- Joins a robot's elbow housing to the forearm's roll reducer, and encloses the greased gears between them.
- Datum: the roll axis and the housing's flat front; depths run forward.
- Housing: 120 wide, 113 above to 108 below the axis. M6 threads at (±47, 99), (±51, 66), (±49, −66); 6 mm dowels at (±24, −70).
- Reducer: fixed output ring, 100 across, at depth 58, with twelve M6 threads on 78. Its turning case, 142 across, starts at 72.
- Wheel: 87 across, depth 8 to 20, on a 56 hub that runs to the reducer.
- Pinion: 48 across, 64.5 above the axis, to depth 21; its screw ends at 28.
- A plate closes the gears from behind, with M5 screws on 84 × 76 and 6 mm dowels at (44, −28) and (−44, 28).
- Loads: 460 N·m of tilt at work and about 1,200 in a crash; 175 of roll.
- 300 a year.

The head has to be a bracket and a gearbox in one, and it rides on the moving arm. A sand casting in A356 gives both at low weight. The joint face is milled first, and the reducer's seat is set from it.

The wheel runs in a 92 bore, 46 deep, with 2.5 mm round its teeth. The pinion's pocket is 54 across and 24 deep, then 40 across for its screw; a round boss on the front covers it.

Between the wheel's room and the reducer's 100 seat stands a 12 mm web. Twelve M6 screws pass through it from the gear side. In a crash, tilt puts 4 × 1,200 / (12 × 0.078) = 5.1 kN on the worst of them.

The collar is 144 across, to match the case, and ends 2 mm short of it. Six M6 screws in counterbores hold the head to the housing.

Grease goes in through the boss's front and comes out low on the collar's left.

The part in CadQuery (millimetres):

```python
"""Roll head. The roll axis is y, forward is -y and z is up. The housing's front lies at y = -150, so a depth is -150 - y; +x is on the right, seen from the front."""

import math
import cadquery as cq

DRILL_POINT = 140
DRAFT, STOCK = 1.5, 2.5  # of the sand castings
LEAD_IN = 0.6
ZERO_PIN = (4, 5)  # diameter and depth

ROLL_Z = 135
ROLL_OUTPUT_D = 100
DOWEL_D, DOWEL_L = 6, 16  # ISO 2338, half in each part
DOWEL_TIGHT = DOWEL_D - 0.02
ELBOW_W = 120
ELBOW_R = 80
ELBOW_TOP = 248
ELBOW_FRONT = -150
ELBOW_EDGE = 20
SLANT = 42  # the underside, from level
HEAD_AT = [(x * s, z) for x, z in ((47, 99), (51, 66), (49, -66)) for s in (1, -1)]
HEAD_DOWELS = [(-24, -70), (24, -70)]
HEAD_FACE, COLLAR_R, COLLAR_Y, KNOB_R, KNOB_Y, KNOB_Z = -180, 72, -220, 27, -197, 69
ROLL_SEAT = -255
ROLL_OUT_Y = ROLL_SEAT + 47
ROLL_MODULE = 1.5
ROLL_WHEEL_TEETH = 56
ROLL_PINION_TEETH = 30
ROLL_OFFSET = ROLL_MODULE * (ROLL_WHEEL_TEETH + ROLL_PINION_TEETH) / 2
ROLL_FLOOR, ROLL_ROOMS, ROLL_WAY = -196, (92, 54), 60
PLATE_AT = [(42, 38), (-42, 38), (-42, -38), (42, -38)]
PLATE_DOWEL_AT = [(44, -28), (-44, 28)]


def turned(points):
    """A solid of revolution about y, through (radius, y)."""
    return cq.Workplane("XY").polyline(points).close().revolve(360, (0, 0, 0), (0, 1, 0))


def hole_room(d, depth, core, end):
    """The room of a blind hole along -y. The drill, of diameter core, runs on past the tap or reamer to end."""
    tip = end + core / 2 / math.tan(math.radians(DRILL_POINT / 2))
    return turned([(0, 1), (d / 2, 1), (d / 2, -depth), (core / 2, -depth), (core / 2, -end), (0, -tip)])


def drill_joint(body, points, room):
    """Blind holes in the joint face, at (x, z)."""
    for x, z in points:
        body = body.cut(room.translate((x, ELBOW_FRONT, z)))
    return body


def slant_z(y, r=ELBOW_R):
    """Height of the slanted underside over the elbow's axis, which runs along x at y = 0, 135 under the roll axis. The slant touches a circle r about that axis."""
    return -r / math.cos(math.radians(SLANT)) - y * math.tan(math.radians(SLANT))


def between_knob_and_collar(edge):
    """Whether an edge lies where the knob meets the collar."""
    p = edge.positionAt(0.5)
    return (
        KNOB_Y - 1 < p.y < HEAD_FACE - 0.1
        and math.hypot(p.x, p.z - KNOB_Z) < KNOB_R + 1
        and math.hypot(p.x, p.z) < COLLAR_R + 1
    )


# The draft starts at the raw rear face, STOCK behind the joint
lean = STOCK * math.tan(math.radians(DRAFT))
half = ELBOW_W / 2 + 0.5
top, low = ELBOW_TOP - ROLL_Z + 1, slant_z(ELBOW_FRONT + STOCK) - ROLL_Z - 10

outline = (
    cq.Sketch()
    .rect(2 * (half - lean), top - low - 2 * lean)
    .vertices(">Y")
    .fillet(ELBOW_EDGE - lean)
    .reset()
)
underside = (
    cq.Workplane("YZ")
    .polyline([(-190, slant_z(-190) - ROLL_Z), (-140, slant_z(-140) - ROLL_Z), (-140, -140), (-190, -140)])
    .close()
    .extrude(ELBOW_W, both=True)
)
head = (
    cq.Workplane("XZ", origin=(0, ELBOW_FRONT, (top + low) / 2))
    .placeSketch(outline)
    .extrude(ELBOW_FRONT - HEAD_FACE, taper=DRAFT)
    .cut(underside)
    .faces("<Y")
    .edges("not <Z")
    .fillet(4)
)

# Collar
collar_outline = (
    cq.Sketch()
    .polygon([
        (0, ELBOW_FRONT - 5.5),
        (half - 1, ELBOW_FRONT - 5.5),
        (COLLAR_R + 1, HEAD_FACE + 2),
        (COLLAR_R - 0.1, COLLAR_Y - STOCK),
        (0, COLLAR_Y - STOCK),
        (0, ELBOW_FRONT - 5.5),
    ])
    .vertices(">X")
    .fillet(2.5)
    .reset()
)
collar = cq.Workplane("XY").placeSketch(collar_outline).revolve(360, (0, 0, 0), (0, 1, 0))

# Knob over the pinion
knob = (
    cq.Workplane("XZ", origin=(0, ELBOW_FRONT, KNOB_Z))
    .circle(KNOB_R + 1 - lean)
    .extrude(ELBOW_FRONT - KNOB_Y, taper=DRAFT)
    .faces("<Y")
    .edges()
    .fillet(4)
)
head = head.union(collar).union(knob).edges().filter(between_knob_and_collar).fillet(3)

# J4 reducer seat
seat_r = ROLL_OUTPUT_D / 2
head = head.cut(turned([
    (0, COLLAR_Y - 2 * STOCK),
    (COLLAR_R + 3, COLLAR_Y - 2 * STOCK),
    (COLLAR_R + 3, COLLAR_Y),
    (seat_r + LEAD_IN, COLLAR_Y),
    (seat_r, COLLAR_Y + LEAD_IN),
    (seat_r, ROLL_OUT_Y),
    (0, ROLL_OUT_Y),
]))

# Wheel room
head = head.cut(turned([
    (0, ELBOW_FRONT + 2 * STOCK),
    (ROLL_ROOMS[0] / 2, ELBOW_FRONT + 2 * STOCK),
    (ROLL_ROOMS[0] / 2, ROLL_FLOOR),
    (ROLL_WAY / 2 + LEAD_IN, ROLL_FLOOR),
    (ROLL_WAY / 2, ROLL_FLOOR - LEAD_IN),
    (ROLL_WAY / 2, ROLL_OUT_Y - 1),
    (0, ROLL_OUT_Y - 1),
]))

# Pinion room
pinion_axis = cq.Workplane("XZ", origin=(0, ELBOW_FRONT, ROLL_OFFSET))
head = head.cut(pinion_axis.circle(ROLL_ROOMS[1] / 2).extrude(24, combine=False))
head = head.cut(pinion_axis.circle(40 / 2).extrude(36, combine=False))

# Head screws, J4 reducer screws and grease inlet
head = (
    head.copyWorkplane(cq.Workplane("XZ", origin=(0, HEAD_FACE, 0)))
    .pushPoints(HEAD_AT)
    .cboreHole(6.6, 11, 7)
)
head = (
    head.copyWorkplane(cq.Workplane("XZ", origin=(0, ROLL_OUT_Y, 0)))
    .polarArray(78 / 2, 15, 360, 12)
    .hole(6.6)
)
head = head.copyWorkplane(cq.Workplane("XZ", origin=(0, KNOB_Y, KNOB_Z + 12))).hole(6)

# Grease outlet, low on the left, to the outside
vent = (
    cq.Workplane("YZ", origin=(-COLLAR_R - 1.5, ROLL_FLOOR + 6, 0))
    .circle(6 / 2)
    .extrude(COLLAR_R + 3 - ROLL_ROOMS[0] / 2)
    .rotate((0, 0, 0), (0, 1, 0), -35)
)
head = head.cut(vent)

# Zero pin, in the collar's left side
zero_pin = (
    hole_room(*ZERO_PIN, ZERO_PIN[0] - 0.2, ZERO_PIN[1] + 0.6)
    .rotate((0, 0, 0), (0, 0, 1), 90)
    .translate((-COLLAR_R, COLLAR_Y + 10, 0))
)
head = head.cut(zero_pin)

# Dowels and the drive plate's M5 threads
dowel_room = hole_room(DOWEL_TIGHT, DOWEL_L / 2, 5.8, DOWEL_L / 2 + 0.6)
head = drill_joint(head, PLATE_DOWEL_AT + HEAD_DOWELS, dowel_room)
head = drill_joint(head, PLATE_AT, hole_room(5, 12, 4.2, 12 + 3 * 0.8))

result = head
```
